Join a rover's suspension centre to one of its wheel drives with a straight arm. Twelve are needed each year.

The two parts have round sockets in line, with their mouths 101.7 mm apart. The inner socket is 14 mm across and 19 mm deep; the outer one is 13 mm across and 15 mm deep. An M3 set screw enters each from the same side, 7 mm inside the mouth.

A motor lead, 4 mm thick with crimped contacts on its end, has to pass from one socket to the other inside the arm.

At the inner mouth the worst load is 27 N m of bending with 7 N m of twist; the bending falls toward the outer end. From 25 mm outside the inner mouth onward, the wheel's blades pass 11 mm from the arm's axis. The arm is exposed to sand, stones and rain.

The lead has to run inside and the ends are round, so the arm is a tube, turned from 7075 bar and drilled 9 mm from both ends.

The inner spigot decides its strength. At 14 mm outside and 9 mm inside, its section modulus is 223 mm³, and 27 N m gives 121 MPa. 7075-T6 yields near 500 MPa, which leaves a reserve for knocks.

Spigots of 18 and 14 mm stop 1 mm short of the sockets' floors, so the 22 and 18 mm shoulders seat on the mouths and set the length. They are 0.05 mm under size, for adhesive. A flat on each, 6 mm long, takes the set screw and fixes the angle while the bond cures.

Over its first 24 mm the arm thins from 22 to 19 mm. Beyond that it is 18 mm thick, which leaves 2 mm to the wheel's blades.

CAD program (build123d, mm):

```python
"""Rocker arm."""

import math
from build123d import *

PILOT_PLAY = 0.05
WHEELBASE = 370
PIVOT_Z = 195
RIM_D, GROUSER_H = 200, 22.5
AXLE_Z = RIM_D / 2 + GROUSER_H
ARM_REACH = math.hypot(PIVOT_Z - AXLE_Z, WHEELBASE / 2)
CENTRE_END = 51
KNUCKLE_TIP = 46
ARM_D, ARM_ROOT_D, ARM_CONE, ARM_CONE_D, ARM_BORE = 18, 22, 24, 19, 9
ARM_L = ARM_REACH - CENTRE_END - KNUCKLE_TIP
ROOT_SPIGOT, ROOT_L, TIP_SPIGOT, TIP_L, SPIGOT_FLAT, FLAT_W = 14, 18, 13, 14, 0.6, 6
ARM = [(ARM_BORE, -ROOT_L, 0.3), (ROOT_SPIGOT - PILOT_PLAY, -ROOT_L, 0.5), (ROOT_SPIGOT - PILOT_PLAY, 0), (ARM_ROOT_D, 0), (ARM_ROOT_D, 2), (ARM_CONE_D, ARM_CONE), (ARM_D, ARM_CONE),
       (ARM_D, ARM_L, 0.8), (TIP_SPIGOT - PILOT_PLAY, ARM_L), (TIP_SPIGOT - PILOT_PLAY, ARM_L + TIP_L, 0.5), (ARM_BORE, ARM_L + TIP_L, 0.3)]
ARM_SCREW_IN = 7  # set screws, from each shoulder


def outline(corners, plane=Plane.XY):
    """A face through corners (x, y, radius); the radius may be left off."""
    with BuildSketch() as sketch:
        Polygon(*[c[:2] for c in corners], align=None)
        for x, y, *radius in corners:
            if radius:
                fillet(sketch.vertices().sort_by_distance((x, y, 0))[0], radius[0])
    return plane * sketch.sketch.face()


def chamfered(profile):
    """A turned outline as (radius, z), with its chamfers cut."""
    points, cut = [Vector(d / 2, z) for d, z, *_ in profile], []
    for k, (_, _, *size) in enumerate(profile):
        beside = (points[k - 1], points[(k + 1) % len(points)])
        cut += [points[k] + (p - points[k]).normalized() * size[0] for p in beside] if size else [points[k]]
    return [(p.X, p.Y) for p in cut]


def section(profile):
    return outline(chamfered(profile), Plane.XZ)


ARM_FLATS = [(ROOT_SPIGOT / 2 - SPIGOT_FLAT, -ARM_SCREW_IN), (TIP_SPIGOT / 2 - SPIGOT_FLAT, ARM_L + ARM_SCREW_IN)]

with BuildPart() as arm:
    revolve(section(ARM), Axis.Z)
    with Locations([(x, 0, z) for x, z in ARM_FLATS]):
        Box(2, ARM_D, FLAT_W, align=(Align.MIN, Align.CENTER, Align.CENTER), mode=Mode.SUBTRACT)

result = arm.part
```
